This is an optional weather cover for the front of an actuator, pushed on by hand, to shield the joint between tube and end cap and the screw beside it.

Work back from the end cap's front face. The end cap is 10 mm long and the tube follows it with the same outline: 15 mm radius on one side, drawn out to a flat 20 mm from the centre and about 20 mm wide. A screw head, 5.5 mm across and 2.4 mm high, stands on that flat 17 mm back. A 20 mm rod slides through the middle, 500 mm each way at 5 mm/s, and its pivot hardware comes to within 7 mm of the front face. Sun and rain, -20 to +65 °C. Make it for 20,000 actuators a year.

It has to stay on by grip alone, so I mould it in EPDM with the tube's outline made a sixth smaller in girth, so that it stretches by a fifth at the mouth and, with the draft, by nearly a quarter at the front. The wall is 1.5 mm, thin enough to stretch that far by hand and to ride over the screw head.

The cap is 26 mm long, 24.5 inside. Stretched, it shortens to about 22 mm, which still covers the screw's far edge at 19.8. At the front it adds only a thin wall and a rounded lip, well short of the pivot hardware.

The hole is moulded at 14 mm. Its edge is free, so the ring of rubber round it, only 5 mm wide on the round side, is carried outward with the end cap's rim and grows no wider: the hole opens to about 21 mm, so that the lip stands close round the 20 mm rod with little drag. A hole moulded at 17.5 mm, which would come to 21 mm if it grew only in step with the girth, opens to about 24 mm. That leaves about 2 mm all round the rod, too much to keep off rain and coarse dirt. A small bead stiffens the mouth. The mould parts at that bead, and 1° of draft lets the core out. Compression moulding suits so simple a shape.

The part in build123d (millimetres):

```python
"""Nose cap, as moulded.

Z = 0 is its open mouth; Z runs forward along the rod and X toward the tube's flat.
The end cap's front face meets the inside of the front wall, at Z = 24.5 before stretching.
"""

from math import acos, atan2, cos, degrees, dist, radians, sin
from build123d import *

TUBE_R = 15
TUBE_BACK = 20
TUBE_CORNER = 8.3  # half the flat, to where its corners begin
TUBE_CORNER_R = 2
RUBBER_WALL = 1.5
NOSE_STRETCH = 1.2
BOOT_BEAD = 1.1
NOSE_H, NOSE_BEAD, NOSE_BEAD_W, NOSE_HOLE_D = 26, 0.8, 2, 14  # the hole opens to about 21 once the cap is pulled on


def polar(radius, angle, centre=(0, 0)):
    return (centre[0] + radius * cos(radians(angle)), centre[1] + radius * sin(radians(angle)))


def belt_normals(circles):
    """The way that each straight of a belt faces, from each circle to the next."""
    return [degrees(atan2(b[1] - a[1], b[0] - a[0]) - acos((a[2] - b[2]) / dist(a[:2], b[:2]))) for a, b in zip(circles, circles[1:] + circles[:1])]


def belt(circles, grow=0):
    """The face inside a taut line round circles (x, y, r), listed anticlockwise."""
    pairs, normals = zip(circles, circles[1:] + circles[:1]), belt_normals(circles)
    with BuildSketch() as face:
        with BuildLine():
            for k, (a, b) in enumerate(pairs):
                CenterArc(a[:2], a[2] + grow, normals[k - 1], (normals[k] - normals[k - 1]) % 360)
                Line(polar(a[2] + grow, normals[k], a), polar(b[2] + grow, normals[k], b))
        make_face()
    return face.sketch


def corners(back, half, radius):
    return [(back - radius, -half, radius), (back - radius, half, radius)]


def relaxed(circles, stretch):
    return [tuple(size / stretch for size in circle) for circle in circles]


TUBE_CIRCLES = [(0, 0, TUBE_R), *corners(TUBE_BACK, TUBE_CORNER, TUBE_CORNER_R)]


def level(sketch, z):
    return sketch.moved(Location((0, 0, z)))


def turned(*points):
    """A solid of revolution about Z from its half section (radius, z)."""
    with BuildPart() as solid:
        with BuildSketch(Plane.XZ):
            Polygon(*points, align=None)
        revolve(axis=Axis.Z)
    return solid.part


def drafted(outline, start, end, draft):
    """An outline at start, drawn to end and narrowing on the way."""
    with BuildPart() as prism:
        extrude(outline, abs(end - start), taper=draft)
        if end < start:
            mirror(about=Plane.XY, mode=Mode.REPLACE)
    return level(prism.part, start)


def rod(diameter, start, end):
    return turned((0, start), (diameter / 2, start), (diameter / 2, end), (0, end))


NOSE_INSIDE = relaxed(TUBE_CIRCLES, NOSE_STRETCH)


def bead(outline, start, width):
    with BuildPart() as ring:
        extrude(level(outline, start), width)
        fillet(ring.edges().filter_by(Plane.XY), min(0.35 * width, 0.8 * BOOT_BEAD))
    return ring.part


inside, hole_d = NOSE_INSIDE, NOSE_HOLE_D
with BuildPart() as cap:
    add(drafted(belt(inside, RUBBER_WALL), 0, NOSE_H, 1))
    fillet(cap.edges().group_by(Axis.Z)[-1], 1.2)
    add(bead(belt(inside, RUBBER_WALL + NOSE_BEAD), 0, NOSE_BEAD_W))
    with Locations((0, 0, NOSE_H - 0.5)):
        Torus(hole_d / 2 + 0.8, 0.9)
    add(drafted(belt(inside), 0, NOSE_H - RUBBER_WALL, 1), mode=Mode.SUBTRACT)
    add(rod(hole_d, 0, NOSE_H + 1), mode=Mode.SUBTRACT)

result = cap.part
```
